The last case of a robot arm joins the wrist to a force sensor and houses a circuit board. Datum: the wrist's parting plane, z toward the tool, angles seen from the wrist; mm.

- Wrist joint: rim 60, neck 57, bore 46, shoulder at z = 4; sixteen V-recesses, their flanks at 30° to the parting plane, the wide one at 0° with a 2 mm pin. The wrist's toothed ring has a 52 bore, free to z = -1.5, for a pilot to enter. A clamp later covers the neck.
- Sensor: ring 70.92 across and 5.5 thick, back face at z = 27.3; six M2.5 threads on a 66 circle, first at 30°; 2.5 pin at radius 32.5, 120°. Inside 60.4 diameter it flexes and must not be touched.
- An O-ring on the tool flange seals in a 71 bore. That flange's rim starts at z = 37.3.
- Board: 56.5 across, its wrist-side face at z = 20.7, with 12 of height behind it.
- Connector: M8 × 0.5 panel thread, 10 collar, at 0°, z = 17.3.
- Outside 80 at most.
- 28 N m any way, 37 N m about z; IP54.
- 6,000 a year.

Nearly every surface is round about one axis, so the body is turned from 6061-T6 tube. Only recesses, holes and the connector's seat are milled. It needs no casting tool, and paint finishes it.

The outside is 76 mm. That leaves 2.5 mm of wall round the 71 mm sensor bore and 9 mm round the 58 mm board room. The thick wall carries the six sensor screws. They go in from the wrist side, between rim and skin, so the clamp hides their heads and the tool side stays smooth. Their seats lie 20 mm behind the sensor, so M2.5 × 25 screws engage 5 mm.

A groove 0.5 mm deep, out to 61.4 mm diameter, keeps the seat clear of the sensor's flexing part. The body ends at z = 36.8, 0.5 mm short of the tool flange, so no force bypasses the sensor there. A flat 12 mm wide gives the connector's collar a face to seal on.

The model, in CadQuery:

```python
"""Tool body.

The origin is the middle of the wrist joint, and z points away from the tool: the parting plane lies at z = -52.7, and the brief's z is -52.7 - z here.
"""

from math import cos, radians, sin, sqrt, tan
import cadquery as cq

CLEAR = {2: 2.4, 2.5: 2.9, 3: 3.4, 4: 4.5, 5: 5.5}  # ISO 273
DRILL_POINT = 0.3  # of the diameter
LEAD = 0.4  # lead-in chamfers
DOWEL_GRIP = 0.015
FLANK = 30  # of teeth and clamp groove, to the parting plane
TEETH = 16
LAND = 0.15  # each flange's face stands this far from the parting plane, so that the flanks carry
KEY_RELIEF = 0.3  # the wide recess stands this far off each flank of the wide tooth, so that only the like teeth seat
SPAN, COVE_R, COVE_W, CREST = 8, 2, 1.2, 0.4
TOOTH, KEY_TOOTH, KEY_D, KEY_LONG, KEY_HIGH, PILOT = 1.2, 1.5, 2, 6, 1.5, 0.8
RIM, NECK, TOOTH_BORE, BORE = 60, 57, 52, 46
PARTING_Z = -52.7
TOOL_D, TOOL_END = 76, -89.5
TOOL_ROOM, TOOL_CEILING = 58, -60.5
FLAT_X, FLAT_WIDE, SOCKET_Z = 35, 12, -70  # the connector's flat
SOCKET_M = 8
SENSOR_D = 71
SENSOR_BACK = -80
SENSOR_PCD = 66
SENSOR_N = 6
BLADE = 1.2
BLADE_RELIEF = 0.5
DOWEL_D, DOWEL_R, DOWEL_AT, DOWEL_DEEP = 2.5, 32.5, 120, 5
TOOL_SCREW_SEAT = SENSOR_BACK + 20


def vee(extra=0):
    """Radial prism of a tooth's section, on the x axis; extra is half the extra width."""
    top = PILOT + 0.05
    half = (TOOTH + top) / tan(radians(FLANK))
    tip = [(-extra, -TOOTH), (extra, -TOOTH)] if extra else [(0, -TOOTH)]
    return (
        cq.Workplane("YZ", origin=(BORE / 2 - 1.5, 0, PARTING_Z))
        .polyline(tip + [(half + extra, top), (-half - extra, top)])
        .close()
        .extrude((RIM - BORE) / 2 + 2)
    )


pilot_r = TOOTH_BORE / 2 - 0.2
cove_floor = RIM / 2 - COVE_R + sqrt(COVE_R**2 - COVE_W**2)
flank_foot = COVE_W + CREST + (RIM - NECK) / 2 * tan(radians(FLANK))
blade_r = TOOL_ROOM / 2 + BLADE + BLADE_RELIEF

part = (
    cq.Workplane("XZ")
    # From the pilot's bore, over the rim, to the foot of the neck.
    .moveTo(BORE / 2, PARTING_Z + PILOT)
    .lineTo(pilot_r - LEAD, PARTING_Z + PILOT)
    .lineTo(pilot_r, PARTING_Z + PILOT - LEAD)
    .lineTo(pilot_r, PARTING_Z - LAND)
    .lineTo(cove_floor, PARTING_Z - LAND)
    .radiusArc((RIM / 2, PARTING_Z - COVE_W), -COVE_R)
    .lineTo(RIM / 2, PARTING_Z - COVE_W - CREST)
    .lineTo(NECK / 2, PARTING_Z - flank_foot)
    .lineTo(NECK / 2, PARTING_Z - SPAN / 2)
    # skin
    .lineTo(TOOL_D / 2, PARTING_Z - SPAN / 2)
    .lineTo(TOOL_D / 2, TOOL_END + 1.2)
    .lineTo(TOOL_D / 2 - 1.2, TOOL_END)
    # bores
    .lineTo(SENSOR_D / 2 + LEAD, TOOL_END)
    .lineTo(SENSOR_D / 2, TOOL_END + 1.5 * LEAD)
    .lineTo(SENSOR_D / 2, SENSOR_BACK)
    .lineTo(blade_r, SENSOR_BACK)
    .lineTo(blade_r, SENSOR_BACK + BLADE_RELIEF)
    .lineTo(TOOL_ROOM / 2, SENSOR_BACK + BLADE_RELIEF)
    .lineTo(TOOL_ROOM / 2, TOOL_CEILING)
    .lineTo(BORE / 2, TOOL_CEILING)
    .close()
    .revolve(360, (0, 0, 0), (0, 1, 0))
)

# the first recess is wider, and lets the flanges mesh one way only
part = part.cut(vee(KEY_TOOTH / 2 + KEY_RELIEF / sin(radians(FLANK))))
recess = vee()
for k in range(1, TEETH):
    part = part.cut(recess.rotate((0, 0, 0), (0, 0, 1), k * 360 / TEETH))

key_hole = (
    cq.Workplane("XZ", origin=(TOOTH_BORE / 2 + 0.5, 0, PARTING_Z + KEY_HIGH))
    .polyline([(0, 0), (KEY_D / 2, 0), (KEY_D / 2, -KEY_LONG), (0, -KEY_LONG - DRILL_POINT * KEY_D)])
    .close()
    .revolve(360, (0, 0, 0), (0, 1, 0))
)
part = part.cut(key_hole)

# sensor screws, half a step off the x axis
screw_places = cq.Workplane("XY", origin=(0, 0, TOOL_SCREW_SEAT)).polarArray(SENSOR_PCD / 2, 180 / SENSOR_N, 360, SENSOR_N)
part = part.cut(screw_places.circle(CLEAR[2.5] / 2).extrude(SENSOR_BACK - TOOL_SCREW_SEAT))
part = part.cut(screw_places.circle(2.5).extrude(10))

# Blind, drilled and reamed.
dowel_d = DOWEL_D - DOWEL_GRIP
core = round(dowel_d - 0.2, 1)
dowel_hole = (
    cq.Workplane("XZ", origin=(DOWEL_R * cos(radians(DOWEL_AT)), DOWEL_R * sin(radians(DOWEL_AT)), SENSOR_BACK))
    .polyline([
        (0, 0), (dowel_d / 2, 0), (dowel_d / 2, DOWEL_DEEP), (core / 2, DOWEL_DEEP),
        (core / 2, DOWEL_DEEP + 1), (0, DOWEL_DEEP + 1 + DRILL_POINT * core),
    ])
    .close()
    .revolve(360, (0, 0, 0), (0, 1, 0))
)
part = part.cut(dowel_hole)

flat = cq.Workplane("XY", origin=(FLAT_X, 0, SOCKET_Z)).box(10, TOOL_D, FLAT_WIDE, centered=(False, True, True))
socket = cq.Workplane("YZ", origin=(FLAT_X, 0, SOCKET_Z)).circle(SOCKET_M / 2).extrude(10, both=True)
result = part.cut(flat).cut(socket)
```
